The upper half of an adjustable cane's shaft is yours. Its top end goes 36 mm into a handle made for 22 mm shafts, where a half-round key of 5.95 mm diameter, on the side under the grip, must stop it turning. The grip's top is 27 mm above that end. A 19 mm tube slides inside, guided by a 19.8 mm rim with a flat on the pin's side, 9 mm from the axis. Its spring-loaded 6 mm pin stands 469 mm above the floor and 22 mm below that tube's top, and faces the grip's side. The pin must lock grip heights from 750 to 920 mm in steps of 30 mm or less, with at least 65 mm of overlap left. A collar covers the bottom 17 mm; its two catches, 4.5 mm across, sit 12 mm above the lower end, a quarter turn from the pin. The user leans with 1,000 N, up to 50 mm beside the axis, indoors and in rain. The whole cane may weigh 450 g. The shop can't deburr inside a long tube. 100,000 a year.

With a 1 mm wall the bore is 20 mm. That leaves the 19 mm tube 0.5 mm a side, clear of the burrs inside the holes. The rim has only 0.1 mm a side, but its flat passes 0.5 mm inside the height holes' edges.

The tube is 490 mm long. Nine holes at 25.4 mm pitch, from 52 to 255.2 mm above the lower end, set the grip at 934 down to 731 mm. The lowest hole leaves 74 mm of overlap.

Leaning 50 mm off the axis puts 50 N·m on the tube. At a hole that is about 200 MPa of bending plus 17 MPa of direct load, so I take 6061-T6, at about 240 MPa; 6063 would yield. The margin is thin, but a thicker wall would use up the play. The pin bears on the hole's edge with 167 MPa, and the edge will bed in a little.

All height holes are 6.2 mm, and half of one more in the top end makes the key's notch, so one punch does them all. A 5 mm cross hole takes the catches. Both ends have a 0.3 mm outside chamfer to enter the mouldings, and anodising protects the tube from rain.

CAD program (CadQuery, mm):

```python
"""Upper tube. Half a hole in its top end is the notch for the handle's key."""

import cadquery as cq

UPPER_D = 22
UPPER_WALL = 1
UPPER_L = 490
TUBE_CHAMFER = 0.3
UPPER_BORE = UPPER_D - 2 * UPPER_WALL
HOLE_D, HOLES, HOLE_PITCH, LOWEST_HOLE = 6.2, 9, 25.4, 52
HOLE_HEIGHTS = [LOWEST_HOLE + k * HOLE_PITCH for k in range(HOLES)]
CATCH_D = 5
CATCH_AT = 12
outside = UPPER_D
bore = UPPER_BORE
length = UPPER_L
holes = [*HOLE_HEIGHTS, UPPER_L]
cross_hole = CATCH_AT

tube = (
    cq.Workplane("XY")
    .circle(outside / 2)
    .extrude(length)
    .faces("|Z")
    .edges()
    .chamfer(TUBE_CHAMFER)
    .cut(cq.Workplane("XY").circle(bore / 2).extrude(length))
)
side_holes = (
    cq.Workplane("YZ")
    .pushPoints([(0, z) for z in holes])
    .circle(HOLE_D / 2)
    .extrude(outside)
)
catch_hole = (
    cq.Workplane("XZ")
    .center(0, cross_hole)
    .circle(CATCH_D / 2)
    .extrude(outside, both=True)
)

result = tube.cut(side_holes).cut(catch_hole)
```
